- Hangs an operator's console on the front of a gantry's beam.
- Datum: the beam's front face, at its middle height and the console's centre line.
- Beam: six M6 threads, at −280, 0 and +280 mm across and 68 mm above and below the middle.
- Console: 610 mm wide, about 30 kg, its back 8 mm ahead of the datum. Each side has three M6 threads: 63 ahead and 30 up; 63 ahead and 250 down; 328 ahead and 265 down.
- Cables pass from beam to console at the middle height, 20 mm to each side of the centre.
- An operator may lean on the console's front edge, 680 mm ahead, with 300 N.
- 40 a year.

The console is held by its sides, so the bracket is a U: a back on the beam and two cheeks that reach 408 forward. It is laser-cut from 4 mm S235 and folded twice, with no welding.

Leaning and weight together give about 300 × 0.68 + 30 × 9.81 × 0.25 = 278 N m. Across bolt rows 136 apart that is about 2,040 N. It comes in through the cheeks, so the two outer screws of the upper row take nearly all of it, about 1,020 N each. An M6 screw of class 8.8 bears several times that.

The 8 mm behind the console just suits the back: 4 mm of sheet and 4 mm for low screw heads of 3.3. The cheeks are 395 high at the beam, where the load gathers, and slope to 25 at the front. The inside is 610.2 wide. Paint takes up that 0.2, so the cheeks are sprung open a little as the console goes in. One window in the back passes the cables. A second one below it saves about 2 kg.

CAD program (OpenSCAD, mm):

```openscad
// Console bracket.

$fn = 96;
eps = 0.01;

function both(size, middle = 0) = [middle - size, middle + size];

function row(count, pitch, middle = 0) =
    [for (k = [0 : count - 1]) middle + (k - (count - 1) / 2) * pitch];

CLEAR_M6 = 6.6;
BEAM_H = 200;
BEAM_TOP = 1370;
BEAM_Z = BEAM_TOP - BEAM_H / 2;
STRIP_Z = 68;
CONSOLE_W = 610;
CONSOLE_LOW = 920;
CONSOLE_GAP = 8;
BRACKET_T = 4;
CHEEK = [[8, 55], [8, 450], [-45, 450], [-400, 80], [-400, 25]];
CHEEK_SCREWS = [[-55, 380], [-55, 100], [-320, 85]];
BRACKET_BOLTS = row(3, 280);
BRACKET_RIM = 55;

half = CONSOLE_W / 2 + BRACKET_T + 0.1;
low = CHEEK[0][1];
top = CHEEK[1][1];
front = CHEEK[4][0];
beam = BEAM_Z - CONSOLE_LOW;

module rounded(xs, ys, radius) {
    translate([xs[0] + radius, ys[0] + radius])
        offset(r = radius)
            square([xs[1] - xs[0] - 2 * radius, ys[1] - ys[0] - 2 * radius]);
}

// A rectangle from front to back, with its two back corners rounded.
module round_backed(half, front, back, radius) {
    hull() {
        for (x = both(half - radius))
            translate([x, back - radius])
                circle(radius);
        translate([-half, front])
            square([2 * half, 1]);
    }
}

// The section of the folded sheet: a back and two cheeks.
module folded(thickness) {
    difference() {
        round_backed(half, front, CONSOLE_GAP, 2 * thickness);
        round_backed(half - thickness, front - eps, CONSOLE_GAP - thickness, thickness);
    }
}

// Cuts a profile of x and z through the back.
module through_back() {
    translate([0, CONSOLE_GAP + eps, 0])
        rotate([90, 0, 0])
            linear_extrude(BRACKET_T + 2 * eps)
                children();
}

// Cuts a profile of y and z through both cheeks.
module through_cheeks() {
    translate([-half - eps, 0, 0])
        rotate([90, 0, 90])
            linear_extrude(2 * (half + eps))
                children();
}

// Its back is bolted to the beam, and the console hangs between its cheeks.
//
// y = 0 is the console's back, 8 ahead of the brief's datum, and z = 0 lies 350 below that datum; forward is -y.
module console_bracket() {
    difference() {
        translate([0, 0, low])
            linear_extrude(top - low)
                folded(BRACKET_T);

        through_cheeks()
            polygon([
                CHEEK[2],
                [CHEEK[2][0], top + eps],
                [front - eps, top + eps],
                [front - eps, CHEEK[3][1]],
                CHEEK[3]
            ]);

        through_back() {
            for (zs = [[low + BRACKET_RIM, beam - BEAM_H / 2 - 10], both(30, beam)])
                rounded(both(half - BRACKET_RIM), zs, 20);
            for (x = BRACKET_BOLTS, z = both(STRIP_Z, beam))
                translate([x, z])
                    circle(d = CLEAR_M6);
        }

        through_cheeks()
            for (spot = CHEEK_SCREWS)
                translate(spot)
                    circle(d = CLEAR_M6);
    }
}

console_bracket();
```
